- Carries 75 kg along a slide. Datums: x middle, y screw, z slide's underside.
- Guide blocks: tops z 46, centres x ±35.5, y ±52, 42 wide, M5 on 32 x 32, grease inlets x ±6.75. The -y rail guides.
- Ball nut, z 45.5: body 36 x 45, flange at x 70, six M6 on 47 at 0, 180, ±45, ±135°, grease inlet at 22.5°.
- Covers: slot 56 wide, z 79.5 to 83.
- Sealing strip, 70 wide, rises over a 13 mm roller at z 94.5; axle 6, M3 at y ±39.
- Lid: M3 at x ±62, y ±40, z 102.5. End caps: y ±54, M4 z 98.5, dowels z 90. Flag: M4 at x ±25, y 62, z 91.5.
- Tooling: M8 at x ±15, ±45, dowels 6 at x 0, y ±53, z 106.
- Stops: 5 kN each at y ±42, z 56.
- Grease gun: y ±61, z 54.5. Air must pass.
- 600 a year.

Nearly everything runs lengthwise, so this is an extrusion: wings on the guide blocks, a 54 mm neck through the slot, and a table above. The nut's core, two 13 mm air vents and two 5 mm grease galleries come with the profile.

Milling then cuts the strip's way: 12° ramps up to a flat at z 95, and a trough for the roller. The strip passes over the neck while load goes out to pads beside it.

Under the load's weight the weakest section is the floor at y 36, cut by access holes for the guide screws. Counting only its 11.5 mm of full-thickness length, 375 N x 17 mm/(11.5 x 11.3²/6) = 26 MPa, low for 6063-T6.

Only the -y guide blocks touch their shoulder; the others have 0.5 mm of room. The nut's bore is 36.4 mm, so the nut can settle on the screw's line. Cross drillings feed grease to the blocks through 2 mm outlets and to the nut through 3 mm.

CAD program (build123d, mm):

```python
"""Carriage."""

from math import cos, hypot, radians, sin, tan
from build123d import *

AXIS_Z = 45.5
BODY_H = 83
EDGE = 0.5
SEAT_Z = 18  # underside of the rails
SHOULDER_H = 3
RAIL_Y = 52
GUIDE_L = 67
GUIDE_STEEL_L = 48
GUIDE_W = 42
GUIDE_H = 28
GUIDE_HOLES = 32
GUIDE_X = 35.5
FREE_SIDE = 0.5  # the second rail and its blocks stand clear of their shoulders
TABLE_L, TABLE_Z, TABLE_GAP = 140, 106, 0.7
TABLE_W = 124
KEEL_Y, KEEL_Z, NECK_Y, WING_T = 30, 22.5, 27, 19
PAD_Y, LEDGE_Z, TUNNEL_Y, TUNNEL_Z = 44, 102.5, 36, 95
RAMP_ANGLE, RAMP_END_Z = 12, 85
TROUGH_L, TROUGH_Z, TROUGH_R = 18, 86.5, 4
AXLE_SLOT_W, AXLE_SLOT_R = 6.1, 2.2
CORE_D, NUT_SEAT_L = 34, 47
NUT_FLOAT = 0.4  # the nut finds the screw's line, between both bearings, before its flange is tightened
VENT_D, VENT_Y, VENT_Z = 13, 13, 73
ACCESS_D = 9.5
LOAD_PITCH, LOAD_Y, LOAD_DEPTH = 30, 53, 14  # M8 for the load
LOAD_DOWEL_D, LOAD_DOWEL_DEPTH = 6, 8
SIDE_HOLE_X, SIDE_HOLE_Z, SIDE_HOLE_DEPTH = 25, 91.5, 8
LID_SCREW_X = 62
LID_SCREW_Y = 40
CAP_SCREW_Y = 54
CAP_SCREW_Z = 98.5
CAP_DOWEL_Z = 90
LIFT_Z = 94.5
MR106 = (6, 10, 3)  # roller bearing: bore, outside, width
GLUE_GAP = 0.03
AXLE_SCREW_Y = 39
GALLERY_Y, GALLERY_D, NUT_WAY_X = 61, 5, 43
GUIDE_FEED_D, NUT_FEED_D = 2, 3  # a short and a long throttle, which share the grease about evenly
GREASE_RING, GREASE_RING_ROOM = (4, 1.5), 1.2  # O-ring at each outlet: bore and cord, squeezed by a fifth
NUT_D = 36
NUT_PCD = 47
NUT_ANGLES, NUT_FEED_ANGLE = (0, 45, 135, 180, 225, 315), 22.5
DOWEL_D = 5
DOWEL_L = 16
PITCH = {3: 0.5, 4: 0.7, 5: 0.8, 6: 1, 8: 1.25}
TAP_DRILL = {3: 2.5, 4: 3.3, 5: 4.2, 6: 5, 8: 6.8}
CLEARANCE = {3: 3.4, 4: 4.5, 5: 5.5, 6: 6.6}
DEPTH = {"rail": 11.5, "bolt": 12, "cover": 12.5, "plate": 14.5, "nut": 12, "cap": 11.5, "small": 6.5,
         "clamp": 10, "retainer": 9, "buffer": 11.5, "axle": 10.5, "post": 9.5, "grease": 8}  # tapped depths
UP = (0, 0, 1)
DOWN = (0, 0, -1)
AHEAD = (1, 0, 0)
BACK = (-1, 0, 0)
UNDER = (Align.CENTER, Align.CENTER, Align.MAX)
BOTH = (-1, 1)
WING_Z = SEAT_Z + GUIDE_H
DATUM_Y = RAIL_Y - GUIDE_W / 2
WING_Y = RAIL_Y + GUIDE_W / 2
AXLE_JOURNAL = MR106[0] - GLUE_GAP
GUIDE_FEED_X = (GUIDE_L + GUIDE_STEEL_L) / 4  # from a block's middle to the grease port in its inner end cap
GREASE_RING_D = GREASE_RING[0] + 2 * GREASE_RING[1]


def row(middle, pitch, count):
    return [middle + pitch * (k - (count - 1) / 2) for k in range(count)]


def polar(radius, angle):
    return radius * cos(radians(angle)), radius * sin(radians(angle))


GUIDES = [(a * GUIDE_X, s * RAIL_Y) for s in BOTH for a in BOTH]
GUIDE_SCREWS = [(x + a * GUIDE_HOLES / 2, y + b * GUIDE_HOLES / 2) for x, y in GUIDES for a in BOTH for b in BOTH]
ACCESS_HOLES = [(x, y) for x, y in GUIDE_SCREWS if abs(y) < RAIL_Y]
LOAD_HOLES = [(x, s * LOAD_Y) for s in BOTH for x in row(0, LOAD_PITCH, 4)]
LID_SCREWS = [(a * LID_SCREW_X, s * LID_SCREW_Y) for s in BOTH for a in BOTH]
GUIDE_FEEDS = [(a * (GUIDE_X - GUIDE_FEED_X), s * RAIL_Y) for s in BOTH for a in BOTH]
NUT_FEED = polar(NUT_PCD / 2, NUT_FEED_ANGLE)
GALLERY_Z = AXIS_Z + NUT_FEED[1]
CROSS_WAYS = [(x, 1 if y > 0 else -1, WING_Y - abs(y) + NUT_FEED_D / 2) for x, y in [*GUIDE_FEEDS, (NUT_WAY_X, NUT_FEED[0])]]  # x, side, depth
NUT_SCREWS = [(y, AXIS_Z + z) for y, z in (polar(NUT_PCD / 2, a) for a in NUT_ANGLES)]
CAP_SCREWS = [(s * CAP_SCREW_Y, CAP_SCREW_Z) for s in BOTH]
CAP_DOWELS = [(s * CAP_SCREW_Y, CAP_DOWEL_Z) for s in BOTH]
GALLERIES = [(s * GALLERY_Y, GALLERY_Z) for s in BOTH]


def at(point, way):
    """A place whose z axis points the given way."""
    return Plane(point, z_dir=way).location


def level(points, z, way=UP):
    """Places of an (x, y) pattern on a level face."""
    return [at((x, y, z), way) for x, y in points]


def across(points, x, way):
    """Places of a (y, z) pattern on a face square to the travel."""
    return [at((x, y, z), way) for y, z in points]


def drill(places, d, depth):
    with Locations(*places):
        Cylinder(d / 2, depth, align=UNDER, mode=Mode.SUBTRACT)


def tap(places, size, depth):
    """Blind threads, drilled two pitches deeper."""
    drill(places, size, depth)
    drill(places, TAP_DRILL[size], depth + 2 * PITCH[size])


def seat(places, d, depth):
    """A bore with its lead-in."""
    drill(places, d, depth)
    with Locations(*places):
        Cone(d / 2 - EDGE, d / 2 + EDGE, 2 * EDGE, align=UNDER, mode=Mode.SUBTRACT)


def mirrored(half):
    """An outline from its right half."""
    return half + [(-u, v) for u, v in reversed(half)]


def corners(sketch, *points):
    return [v for v in sketch.vertices() if any(hypot(abs(v.X) - u, v.Y - w) < 0.01 for u, w in points)]


def carriage_section():
    under = BODY_H + TABLE_GAP
    with BuildSketch() as section:
        Polygon(*mirrored([
            (KEEL_Y, KEEL_Z), (KEEL_Y, WING_Z - SHOULDER_H - 1), (DATUM_Y, WING_Z - SHOULDER_H), (DATUM_Y, WING_Z),
            (WING_Y, WING_Z), (WING_Y, WING_Z + WING_T), (NECK_Y, WING_Z + WING_T), (NECK_Y, under),
            (TABLE_W / 2, under), (TABLE_W / 2, TABLE_Z), (PAD_Y, TABLE_Z), (PAD_Y, LEDGE_Z),
            (TUNNEL_Y, LEDGE_Z), (TUNNEL_Y, TUNNEL_Z)]), align=None)
        fillet(corners(section, (KEEL_Y, KEEL_Z), (NECK_Y, WING_Z + WING_T)), 3)
        fillet(corners(section, (NECK_Y, under)), 1)
        with Locations((0, AXIS_Z)):
            Circle(CORE_D / 2, mode=Mode.SUBTRACT)
        with Locations(*[(s * VENT_Y, VENT_Z) for s in BOTH]):  # air passes here instead of lifting the strip
            Circle(VENT_D / 2, mode=Mode.SUBTRACT)
        with Locations(*GALLERIES):
            Circle(GALLERY_D / 2, mode=Mode.SUBTRACT)
    return section.sketch


def cross_way_mouths():
    return [at((x, s * WING_Y, GALLERY_Z), (0, s, 0)) for x, s, _ in CROSS_WAYS]


end, under = TABLE_L / 2, BODY_H + TABLE_GAP
ramp_top = end - (TUNNEL_Z - RAMP_END_Z) / tan(radians(RAMP_ANGLE))
with BuildPart() as carriage:
    extrude(Plane.YZ * carriage_section(), end, both=True)
    with Locations((0, DATUM_Y, WING_Z)):
        Box(TABLE_L, 2 * FREE_SIDE, SHOULDER_H + 1, align=UNDER, mode=Mode.SUBTRACT)
    # The strip's way: two ramps, the trough of the lift roller, the slots of its axle
    with BuildSketch(Plane.XZ):
        for a in BOTH:
            Polygon((a * ramp_top, TUNNEL_Z), (a * end, RAMP_END_Z), (a * end, TUNNEL_Z), align=None)
    extrude(amount=TUNNEL_Y, both=True, mode=Mode.SUBTRACT)
    with BuildSketch(Plane.XY.offset(TROUGH_Z)):
        RectangleRounded(TROUGH_L, 2 * TUNNEL_Y, TROUGH_R)
    extrude(amount=TUNNEL_Z - TROUGH_Z, mode=Mode.SUBTRACT)
    with BuildSketch(Plane.XY.offset(LIFT_Z - AXLE_JOURNAL / 2)):
        RectangleRounded(AXLE_SLOT_W, 2 * PAD_Y, AXLE_SLOT_R)
    extrude(amount=TABLE_Z - TUNNEL_Z, mode=Mode.SUBTRACT)
    drill(level([(0, s * AXLE_SCREW_Y) for s in BOTH], LIFT_Z), 3, LIFT_Z - under)
    # Guide blocks and ball nut
    drill(level(GUIDE_SCREWS, WING_Z + WING_T), CLEARANCE[5], WING_T)
    drill(level(ACCESS_HOLES, LEDGE_Z), ACCESS_D, LEDGE_Z - under)
    seat(across([(0, AXIS_Z)], end, AHEAD), NUT_D + NUT_FLOAT, NUT_SEAT_L)
    tap(across(NUT_SCREWS, end, AHEAD), 6, DEPTH["nut"])
    # Grease ways: from each gallery across to the rail's middle or the nut's flange, and out through a throttle
    drill(across(GALLERIES, end, AHEAD) + across(GALLERIES, -end, BACK) + cross_way_mouths(), 6, DEPTH["grease"])
    for mouth, (_, _, depth) in zip(cross_way_mouths(), CROSS_WAYS):
        drill([mouth], GALLERY_D, depth)
    drill(level(GUIDE_FEEDS, WING_Z, DOWN), GUIDE_FEED_D, GALLERY_Z - WING_Z)
    nut_feed = across([(NUT_FEED[0], GALLERY_Z)], end, AHEAD)
    drill(nut_feed, NUT_FEED_D, end - NUT_WAY_X)
    drill(nut_feed, GREASE_RING_D, GREASE_RING_ROOM)
    # Table cover and caps
    tap(level(LID_SCREWS, LEDGE_Z), 3, DEPTH["small"])
    tap(across(CAP_SCREWS, end, AHEAD) + across(CAP_SCREWS, -end, BACK), 4, DEPTH["cap"])
    seat(across(CAP_DOWELS, end, AHEAD) + across(CAP_DOWELS, -end, BACK), DOWEL_D, DOWEL_L / 2)
    # The user's holes, and the flag's on either side
    tap(level(LOAD_HOLES, TABLE_Z), 8, LOAD_DEPTH)
    seat(level([(0, s * LOAD_Y) for s in BOTH], TABLE_Z), LOAD_DOWEL_D, LOAD_DOWEL_DEPTH)
    tap([at((a * SIDE_HOLE_X, s * TABLE_W / 2, SIDE_HOLE_Z), (0, s, 0)) for a in BOTH for s in BOTH], 4, SIDE_HOLE_DEPTH)

result = carriage.part
```
